If a self-driving floor scrubber runs into something low, this takes the knock. It wraps the edge of a horizontal plate, 4 mm thick, whose underside is 103 mm above the floor. With x measured forward from the drive axle, that edge runs straight at y ±264 from x 472 to 548, rounds two corners of 65 mm radius, and bows across the front at 750 mm radius to x 637. A strip-brush holder, 5 mm thick and reaching from 48 to 92 mm above the floor, is screwed to the outside with nine M6 screws, 76 mm above the floor: at x 492 and 516 on each side, at 72 and 96 mm along each front face from the sharp corner point (603, ±264), and one in the centre. Both drive wheels together can push with 1,050 N. With its water the machine weighs about 220 kg, and it can drive at 1 m/s. 1,200 are needed yearly, for wet indoor floors.

A knock can come at any height of the piece, so the band is upright and the plate's edge backs it near mid-height. It reaches from 55 to 154 mm above the floor, and at the plate's height the 1,050 N pass straight into it. A knock at full speed is far harder than this steady push: 220 kg at 1 m/s carry 110 J, and to stop them within 10 mm takes 11,000 N on average, which can bend band and plate alike. A knock on the upper or lower lip alone, up to 48 mm from the plate, can dent the band. On the lower lip this is the usual case: the brush holder stands 5 mm proud there, so an upright thing on the floor that is taller than 48 mm meets the holder before it meets the band at the plate's height.

It is one strip of 3 mm S235, about 760 mm long when flat. The nine 6.6 mm holes, a slot near each end and the notches in the upper rear corners are laser-cut first, while the strip is flat. Then it is rolled to the plate's outline, so its inner face lies on the edge for welding. Powder coat goes on after the weld, because the joint stands in spray. The large radii suit rolling and need no press tool.

The part in CadQuery (millimetres):

```python
"""Bumper band."""

import cadquery as cq

SIDES = (-1, 1)  # right, left
AHEAD = (1, 0, 0)
CLEAR = {3: 3.4, 4: 4.5, 5: 5.5, 6: 6.6, 8: 9, 10: 11}  # ISO 273 medium clearance holes


def spot(point, way, lift=0):
    """Where a fastener's head bears, and the way it faces."""
    way = cq.Vector(*way)
    return cq.Plane(origin=cq.Vector(*point) + way * lift, normal=way)


LIGHT = 3
BUMPER = [(472, -264), (603, -264, 65), (648, 0, 750), (603, 264, 65), (472, 264)]  # inner face of the band
BUMPER_Z = (55, 154)
SKIRT_Y, SKIRT_HOLDER = 76, 5  # height of the skirt's screws, thickness of its holder
BUMPER_WAY = (cq.Vector(*BUMPER[2][:2]) - cq.Vector(*BUMPER[1][:2])).normalized()
SKIRT_SCREWS = [spot((x, s * BUMPER[-1][1], SKIRT_Y), (0, s, 0), LIGHT + SKIRT_HOLDER) for s in SIDES for x in (492, 516)]
SKIRT_SCREWS += [
    spot(
        (BUMPER[1][0] + BUMPER_WAY.x * run, s * (BUMPER[-1][1] - BUMPER_WAY.y * run), SKIRT_Y),
        (BUMPER_WAY.y, s * BUMPER_WAY.x, 0),
        LIGHT + SKIRT_HOLDER,
    )
    for s in SIDES
    for run in (72, 96)
]
SKIRT_SCREWS += [spot((BUMPER[2][0] - BUMPER[2][2] * (1 / BUMPER_WAY.y - 1), 0, SKIRT_Y), AHEAD, LIGHT + SKIRT_HOLDER)]

low, top = BUMPER_Z


def filled(grow=0):
    """The space within the band's inner face; grow moves its sides and front outward."""
    back, side = BUMPER[-1][0], BUMPER[-1][1] + grow
    corner = BUMPER[1][0] + grow * BUMPER_WAY.y / (1 + BUMPER_WAY.x)
    nose = BUMPER[2][0] + grow / BUMPER_WAY.y
    return (
        cq.Workplane("XY", origin=(0, 0, low))
        .polyline([(back, -side), (corner, -side), (nose, 0), (corner, side), (back, side)])
        .close()
        .extrude(top - low)
        .edges("|Z")
        .edges("not(<X or >X)")
        .fillet(BUMPER[1][2] + grow)
        .edges(">X")
        .fillet(BUMPER[2][2] + grow)
    )


def drill(body, spots, d, depth=10, above=1):
    """Holes along each fastener, from above its head's seat to a depth below it."""
    for p in spots:
        body = body.cut(cq.Workplane(p).workplane(offset=-depth).circle(d / 2).extrude(depth + above))
    return body


notch = (
    cq.Workplane("XY")
    .box(43, 600, 36)
    .edges(">X and <Z")
    .fillet(4)
    .translate((481.5, 0, 152))
)
slot = (
    cq.Workplane("XY")
    .box(24, 600, 12)
    .edges("|Y")
    .fillet(5.9)
    .translate((496, 0, 119))
)

band = filled(LIGHT).cut(filled()).cut(notch).cut(slot)
band = drill(band, SKIRT_SCREWS, CLEAR[6], 10)

result = band
```
